This disposable pipette tip touches the sample and draws 1250 µL, with the liquid staying at least 5 mm below the pipettor's cone. That cone is 6.8 mm across at its end, widens 0.07 mm per mm, enters 9 mm and presses with up to 30 N; a filter plug may later sit between cone and liquid. Tips stand at 9 mm pitch in plain 7.9 mm holes, 16 mm deep with 0.5° of draft a side, with a floor 83.3 mm below the deck and a roof 20 mm above it; they must reach 65 mm into an 8 mm bore and take steam at 121 °C, and 48 million are used a year.

At 48 million a year, only multi-cavity injection moulding with a thin wall makes sense. Medical PP suits the sample and the steam, and at 0.4 mm it stretches to seal.

Two beads in the bore touch the cone, 4 and 7.5 mm down, and are stretched by 0.03 mm when it is seated. They are only 0.05 mm high, so they strip off the core. Three rings below them await the plug.

The mouth is too wide for the hole, so eight ribs end in a square 8.45 mm shoulder, 17 mm down, which stands on the deck. Below it they continue for 7 mm as a guide with 0.15 mm of play.

At 98 mm long, the tip clears the floor by 2.3 mm and the roof by 3 mm. A full draw ends about 9.6 mm below the cone. The lowest 73 mm is at most 6.7 mm across. Small steps outside mark 250, 500 and 1000 µL. Flats on the 8.75 mm rim keep the gate scars inside its outline.

The part in CadQuery (millimetres):

```python
"""Tip, point down: z = 0 is its mouth, from which depths are measured, and the deck is at z = -17."""

from math import pi, radians, tan
import cadquery as cq

PITCH = 9
RIB_DRAFT = 0.5
TIP_WALL = 0.4
TIP_L, COLLAR_L = 98, 17
MOUTH_D, SEAL_TAPER, SEAL_L, TIP_RIM_D, TIP_RIM_H, SHOULDER_D = 7.4, 0.07, 13, 8.75, 1, 8.45  # for the cone of a hand pipettor
SEALS, SEAL_H = (4, 7.5), 0.05  # two beads with their crests on that taper: the cone touches nothing else
MOUTH_LEAD, MOUTH_LEAD_D, GATE_FLATS = 0.5, 7.9, 8.6  # a lead-in, and flats that keep the gate scars inside the rim
NECK_L, NECK_BORE, NOSE_L, NOSE_BORE, ORIFICE = 25, 5.9, 22, 3.8, 0.9  # the bore
TIP_RIBS, TIP_RIB_T, GUIDE_D, GUIDE_L = 8, 1.9, 7.75, 7  # under the shoulder the ribs run on as a guide
RINGS, RING_W, RING_H = (13.75, 15.25, 16.75), 1, 0.08  # rings in the bore, which hold the plug of the filtered kind
MARKS, MARK_STEP = (250, 500, 1000), 0.06  # graduations in µL
BORE = [*[(depth, MOUTH_D + 2 * SEAL_H - SEAL_TAPER * depth) for depth in (0, SEAL_L)], (NECK_L, NECK_BORE), (TIP_L - NOSE_L, NOSE_BORE), (TIP_L, ORIFICE)]


def slope(angle):
    return tan(radians(angle))


def bore_r(depth):
    (d0, a), (d1, b) = next(pair for pair in zip(BORE, BORE[1:]) if depth <= pair[1][0])
    return (a + (b - a) * (depth - d0) / (d1 - d0)) / 2


def level(microlitres):
    """The depth of the liquid's surface in a tip that holds so much."""
    depth, step = TIP_L, 0.05
    while microlitres > 0:
        microlitres -= pi * bore_r(depth - step / 2) ** 2 * step
        depth -= step
    return depth


def tip_bore():
    """(r, z) of the bore, from the mouth to the orifice."""
    beads = [(depth, SEAL_H) for depth in SEALS] + [(depth, RING_H) for depth in RINGS]
    rings = [(depth + k * RING_W / 2, height * (k == 0)) for depth, height in beads for k in (-1, 0, 1)]
    plain = [(MOUTH_LEAD, 0)] + [(depth, 0) for depth, _ in BORE[1:]]
    return [(MOUTH_LEAD_D / 2, 0)] + [(bore_r(depth) - bead, -depth) for depth, bead in sorted(plain + rings)]


steps = [(level(mark), MARK_STEP * k / 2) for mark in MARKS for k in (1, -1)]
walls = sorted([(depth, 0) for depth, _ in BORE[1:-1]] + steps + [(TIP_RIM_H + 0.5, 0), (TIP_L, -0.1)], key=lambda row: row[0])
outside = [(bore_r(depth) + TIP_WALL + more, -depth) for depth, more in walls]
tip = (
    cq.Workplane("XZ")
    .polyline([*tip_bore(), *outside[::-1], (TIP_RIM_D / 2, -TIP_RIM_H), (TIP_RIM_D / 2, 0)])
    .close()
    .revolve(360, (0, 0, 0), (0, 1, 0))
    .intersect(cq.Workplane("XY").box(PITCH, GATE_FLATS, 2 * TIP_L + 1))
)

# its square shoulder stands on the deck
root = [(bore_r(depth) + TIP_WALL / 2, -depth) for depth in (TIP_RIM_H, SEAL_L, NECK_L)]
guide = [(GUIDE_D / 2 - down * slope(RIB_DRAFT), -COLLAR_L - down) for down in (GUIDE_L, 0)]
rib_foot = TIP_RIB_T / 2 - NECK_L * slope(RIB_DRAFT)
blade = (
    cq.Workplane("XZ")
    .polyline([(-TIP_RIB_T / 2, 0), (-rib_foot, -NECK_L), (rib_foot, -NECK_L), (TIP_RIB_T / 2, 0)])
    .close()
    .extrude(PITCH)
)
rib = (
    cq.Workplane("XZ")
    .polyline([*root, *guide, (SHOULDER_D / 2, -COLLAR_L), (TIP_RIM_D / 2, -TIP_RIM_H)])
    .close()
    .revolve(360, (0, 0, 0), (0, 1, 0))
    .intersect(blade)
)
for k in range(TIP_RIBS):
    tip = tip.union(rib.rotate((0, 0, 0), (0, 0, 1), (k + 0.5) * 360 / TIP_RIBS))

result = tip
```
